Two eye bolts on a robot's shoulders take its safety rope, and this part spreads their pull into the plastic deck below. With the origin on the deck's flat top at mid-width and y to the rear, the eyes stand at (±87, -4) and have M5 threads 8 mm long; the deck has M4 inserts at (±46, -4) and (±68, -4). The neck's 52 mm disc turns about (0, -17), starting 3 mm above the deck, and must stay free. When the rope catches a fall, each eye is pulled up with 239 N. The crew handles the part, indoors; five a year.

The eyes lie 19 mm outside the outer screws, so the part works as a cantilever and should be metal. I mill it from 6061-T6 and anodise it; five flat pieces a year need no tooling beyond a fixture plate.

It is 8 mm thick, so the eyes' threads are used over their full length. Each arm is about 22 mm wide at the outer screw, where the pull bends it with 239 × 19 = 4.5 N m. Counting only the metal beside the 8 mm counterbore, the stress is 4540 / (13.9 × 8² / 6) = 31 MPa, far below yield. The outer screw then pulls on its insert with about 239 × 41 / 22 = 445 N, which needs a test in the deck.

Both arms are one piece, joined by a ring round the neck with a 54 mm hole, 1 mm clear of the disc. The M4 heads sink below the top face, and the upper edges are chamfered for the crew's hands.

The part in build123d (millimetres):

```python
"""Lifting yoke."""

from collections import namedtuple
from build123d import *

Y = Vector(0, 1, 0)
Z = Vector(0, 0, 1)
NECK_Y = -17
LEAD_IN = 0.5
CLEARANCE = {2.5: 2.9, 3: 3.4, 4: 4.5}
COUNTERBORE = {2.5: 5.2, 3: 6.4, 4: 8}
YOKE_T, YOKE_R, YOKE_WELL, YOKE_BOLTS = 8, 6, 54, (46, 68)
YOKE_OUTLINE = [(32, -50), (36, -16), (96, -14), (96, 6), (36, 8), (28, 16)]
EYE_X = 87
EYE_Y = -4
EYE_THREAD = 5


def facing(point, way, up=None):
    """A place at point with its z along way and its y toward up."""
    way = Vector(way).normalized()
    up = up or (Y if abs(way.Z) > 0.9 else Z)
    return Plane(point, x_dir=Vector(up).cross(way), z_dir=way).location


def sided(place, side):
    """The place on the left (1), or its counterpart on the right (-1)."""
    flip, plane = lambda v: Vector(side * v.X, v.Y, v.Z), Plane(place)
    return facing(flip(plane.origin), flip(plane.z_dir), flip(plane.y_dir))


def both(places):
    return [sided(place, side) for side in (1, -1) for place in places]


def whole(half):
    """A symmetric outline from its half at +x."""
    return [*half, *[(-x, y) for x, y in reversed(half)]]


Screws = namedtuple("Screws", "places kind d length grip inserts", defaults=[False])
YOKE_FIXING = Screws(both([Pos(x, EYE_Y, 3) for x in YOKE_BOLTS]), "Cap", 4, 10, 3, True)
EYE_SEATS = both([Pos(EYE_X, EYE_Y, YOKE_T)])
CUT = Mode.SUBTRACT


def discs(d, zs, mode=Mode.ADD, at=(Pos(),)):
    with Locations(*[place * Pos(0, 0, sum(zs) / 2) for place in at]):
        Cylinder(d / 2, abs(zs[1] - zs[0]), mode=mode)


def pass_holes(screws, sink=0):
    discs(CLEARANCE[screws.d], (-screws.grip - 0.1, 0.1), CUT, screws.places)
    if sink:
        discs(COUNTERBORE[screws.d], (0, sink), CUT, screws.places)


with BuildPart() as yoke:
    with BuildSketch() as plan:
        Polygon(*whole(YOKE_OUTLINE), align=None)
        fillet(plan.vertices(), YOKE_R)
        with Locations((0, NECK_Y)):
            Circle(YOKE_WELL / 2, mode=CUT)
    extrude(amount=YOKE_T)
    chamfer(yoke.edges().group_by(Axis.Z)[-1], LEAD_IN)
    pass_holes(YOKE_FIXING, YOKE_T)
    with Locations(*EYE_SEATS):
        Hole(EYE_THREAD / 2)  # M5

result = yoke.part
```
